Please design the arm that carries a stabilised camera from its pan unit down to its roll unit. Datum: x = 0 on the upright pan axis, z = 0 on the level roll axis, both in one plane.

At the top, the arm enters a sleeve of 35.2 mm bore that runs from x = -47 to -68 at z = 226. M4 screws pass through the sleeve from both sides at x = -58. At the bottom it goes over a spigot of 31.6 mm that runs from z = 40 to 68 at x = -212, with M4 threads in both sides at z = 58 and a 36 mm shoulder. Both joints are bonded.

A loom about 5 mm thick runs inside and is drawn in after bonding. The load is 11 kg at 3 g, acting near x = 0, z = 0. It is used outdoors in rain, 12 a year.

The loom wants a smooth hollow path, and the two joints lie at right angles, so one bent tube is enough: 6061, 36 × 2.5 mm, bent in the T4 temper and then aged to T6. Annealed tube won't do, as ageing doesn't harden it.

The bend radius is 142 mm. It leaves 23 mm of straight tube at the top, where the joint needs 21.5 mm machined true; a larger radius would run the bend into it. The top end is milled down to 35 mm and the bottom bored to 31.8 mm. Both keep at least 2 mm of wall and 0.2 mm of bond gap on the diameter. Cross holes at both ends take the M4 screws that back up the bond.

A 12 mm hole on the inside of the bend, 17 degrees into it, lets the loom in. It is the weakest section: 324 N × 247 mm / 1,460 mm³ = 55 MPa. Two M2.5 threads beside it hold a cover.

The model, in CadQuery:

```python
"""Curved arm."""

import math

import cadquery as cq

ARM_DROP, ARM_BACK = 226, 212  # from the arm's root on the pan axis to its foot on the roll axis
THREAD = {2.5: (0.45, 2.9, 4.5, 2), 3: (0.5, 3.4, 5.5, 2.5), 4: (0.7, 4.5, 7, 3), 5: (0.8, 5.5, 8.5, 4), 8: (1.25, 9, 13, 6)}
LEAD = 0.5  # lead-in chamfers
ARM_D, ARM_WALL, ARM_BEND = 36, 2.5, 142
ARM_ROOT, ARM_FOOT = 47, 40  # the tube's ends, from the pan and roll axes
ARM_SPIGOT, ARM_SOCKET = 35, 31.8  # both ends are machined after bending
SLEEVE_D = 40
SLEEVE_END = 68
SLEEVE_SCREW = 58
BLISTER_ANGLE = 17
BLISTER_SCREWS = (-18, 18)
DRAW_HOLE = 12

BEND_CENTRE = (ARM_BEND - ARM_BACK, 0, ARM_DROP - ARM_BEND)


def along_arm(angle):
    """A place on the bend's centre line, z pointing away from the bend's centre."""
    s, c = math.sin(math.radians(angle)), math.cos(math.radians(angle))
    origin = (BEND_CENTRE[0] - ARM_BEND * s, 0, BEND_CENTRE[2] + ARM_BEND * c)
    return cq.Plane(origin=origin, xDir=(c, 0, s), normal=(-s, 0, c))


BLISTER = along_arm(BLISTER_ANGLE)


def arm_screws(foot, d):
    """Two screws back up each bonded socket."""
    x, z = (-ARM_BACK, SLEEVE_SCREW) if foot else (-SLEEVE_SCREW, ARM_DROP)
    return cq.Workplane("XZ").moveTo(x, z).circle(d / 2).extrude(ARM_D, both=True)


path = (
    cq.Workplane("XZ")
    .moveTo(-ARM_ROOT, ARM_DROP)
    .lineTo(ARM_BEND - ARM_BACK, ARM_DROP)
    .tangentArcPoint((-ARM_BACK, ARM_DROP - ARM_BEND), relative=False)
    .lineTo(-ARM_BACK, ARM_FOOT)
)
root = (-ARM_ROOT, 0, ARM_DROP)
tube = (
    cq.Workplane("YZ", origin=root)
    .circle(ARM_D / 2)
    .circle(ARM_D / 2 - ARM_WALL)
    .sweep(path)
)
spigot = (
    cq.Workplane("YZ", origin=root)
    .circle(SLEEVE_D / 2)
    .circle(ARM_SPIGOT / 2)
    .extrude(-(SLEEVE_END + LEAD - ARM_ROOT))
)
socket = (
    cq.Workplane("XY", origin=(-ARM_BACK, 0, ARM_FOOT))
    .circle(ARM_SOCKET / 2)
    .extrude(SLEEVE_END + LEAD - ARM_FOOT)
)
draw_hole = cq.Workplane(BLISTER).circle(DRAW_HOLE / 2).extrude(-ARM_D)  # the loom is drawn in here
blister_screws = (
    cq.Workplane(BLISTER)
    .pushPoints([(x, 0) for x in BLISTER_SCREWS])
    .circle(2.5 / 2)
    .extrude(-ARM_D)
)

result = (
    tube.cut(spigot)
    .cut(socket)
    .cut(arm_screws(False, 4))
    .cut(arm_screws(True, THREAD[4][1]))
    .cut(draw_hole)
    .cut(blister_screws)
)
```
